This hub carries a servo motor's torque, 27 Nm at peak in both directions and at 2,000 rpm, into the sun gear of a gearbox. Sizes run from its rear end. The plain motor shaft, 24.002 to 24.015 mm across, reaches in to 46 mm. A clamp ring with a 28 mm bore sits from 0 to 13 mm; its M6 screw crosses 16.3 mm off the axis at 6.5 mm, and is tightened to 14 Nm. A lip seal for a 45 mm shaft lies at 17 to 24 mm, and a 6008 bearing (40 mm bore) at 26 to 41 mm, with a circlip in front.

The sun gear has a 12.05 mm shank, 10 mm long, and its teeth begin at 57 mm. From 50 mm on, the hub turns inside a 34 mm bore that runs at another speed. Build 400 a year.

Every working surface is round and coaxial, so the hub is turned, then ground on its seats and in both bores. 42CrMo4 suits a sleeve that must flex and a press fit that must grip.

The rear 18.5 mm is a sleeve with a 2 mm wall. Four slits, 2.5 mm wide and 17.5 mm long, let it close on the shaft. At 14 Nm the screw pulls about 14 / (0.2 × 0.006) = 11.7 kN, which grips with 0.12 × 11.7 kN × 24 mm = 34 Nm. The ring's lever adds about what closing ring and sleeve takes. A notch in the sleeve takes the edge of the screw and so keeps the ring in place.

The 24.03 mm bore slides over every shaft in the band and runs to 47 mm, 1 mm past the shaft. Beyond it, a 12 H6 bore holds the sun by its press fit alone. The nose is 30 mm across, which leaves 2 mm inside the 34 mm bore.

CAD program (CadQuery, mm):

```python
"""Input hub."""

import cadquery as cq

X_HUB = 4
X_GEARS = 62
LEAD_IN = 0.5
SLIP = 0.02
CLEAR = {3: 3.4, 4: 4.5, 5: 5.5, 6: 6.6, 8: 9, 10: 11, 12: 13, 16: 17}
K5 = 0.01


def stepped(start, runs, bore=False, edge=LEAD_IN):
    """The (r, z) line of a stepped shaft or bore from z = start. A run is (diameter, z of its end); edges that stand out are chamfered."""
    into = 1 if bore else -1
    points = []
    for k, (d, end) in enumerate(runs):
        r, begin = d / 2, runs[k - 1][1] if k else start
        cuts = [min(edge, 0.5 * into * (runs[n][0] - d) / 2) if 0 <= n < len(runs) else edge for n in (k - 1, k + 1)]
        points += [(r + into * cuts[0], begin), (r, begin + cuts[0])] if cuts[0] > 0.2 else [(r, begin)]
        points += [(r, end - cuts[1]), (r + into * cuts[1], end)] if cuts[1] > 0.2 else [(r, end)]
    return points


SHAFT_END_D = 24
SHAFT_END_L = 50
B6008 = (40, 68, 15)
CLIP_40 = (37.5, 47, 1.75)
SUN_SHANK = (12, 10)
SUN_LEAD = 1
HUB_SEAL = (45, 62, 7)
X_HUB_BEARING = 30
CLAMP_BORE = 28
CLAMP_W = 13
CLAMP_SCREW_X = 16.3
CLAMP_SLIT = 2.5
HUB_L = X_GEARS - SUN_LEAD - X_HUB
HUB_SLEEVE_L = 18.5
HUB_SLIT_L = 17.5
HUB_SLITS = (0, 90, 180, 270)
HUB_BORE = SHAFT_END_D + 0.03
HUB_NOTCH_X = CLAMP_SCREW_X - 3.1
HUB_OUT = stepped(0, [(CLAMP_BORE - SLIP, HUB_SLEEVE_L), (HUB_SEAL[0], X_HUB_BEARING - X_HUB), (B6008[0] + K5, 46), (30, HUB_L)])
HUB_IN = stepped(0, [(HUB_BORE, SHAFT_END_L + 1 - X_HUB), (SUN_SHANK[0], HUB_L)], bore=True)
HUB_IN[3:5] = [(SUN_SHANK[0] / 2, HUB_IN[2][1])]
X_HUB_CLIP = X_HUB_BEARING + B6008[2]
HUB_GROOVE = (CLIP_40[0], X_HUB_CLIP - X_HUB, X_HUB_CLIP - X_HUB + 1.85)


def half_section(outside, inside):
    """The section that is revolved about z: an outer line and a bore's line."""
    return cq.Workplane("XZ").polyline([*outside, *inside[::-1]]).close()


def band(d0, d1, z0, z1):
    """The section of a plain ring or groove."""
    return half_section([(d1 / 2, z0), (d1 / 2, z1)], [(d0 / 2, z0), (d0 / 2, z1)])


def groove_section(root, z0, z1):
    return band(root, root + 4, z0, z1)


hub = half_section(HUB_OUT, HUB_IN).revolve(360, (0, 0, 0), (0, 1, 0))
hub = hub.cut(groove_section(*HUB_GROOVE).revolve(360, (0, 0, 0), (0, 1, 0)))

slit = cq.Workplane("XY").box(CLAMP_BORE + 2, CLAMP_SLIT, HUB_SLIT_L, centered=(True, True, False))
for angle in HUB_SLITS[:2]:
    hub = hub.cut(slit.rotate((0, 0, 0), (0, 0, 1), angle))

notch = (
    cq.Workplane("XY")
    .box(2, CLAMP_BORE, CLEAR[6], centered=(False, True, True))
    .translate((HUB_NOTCH_X, 0, CLAMP_W / 2))
)
hub = hub.cut(notch)

result = hub
```
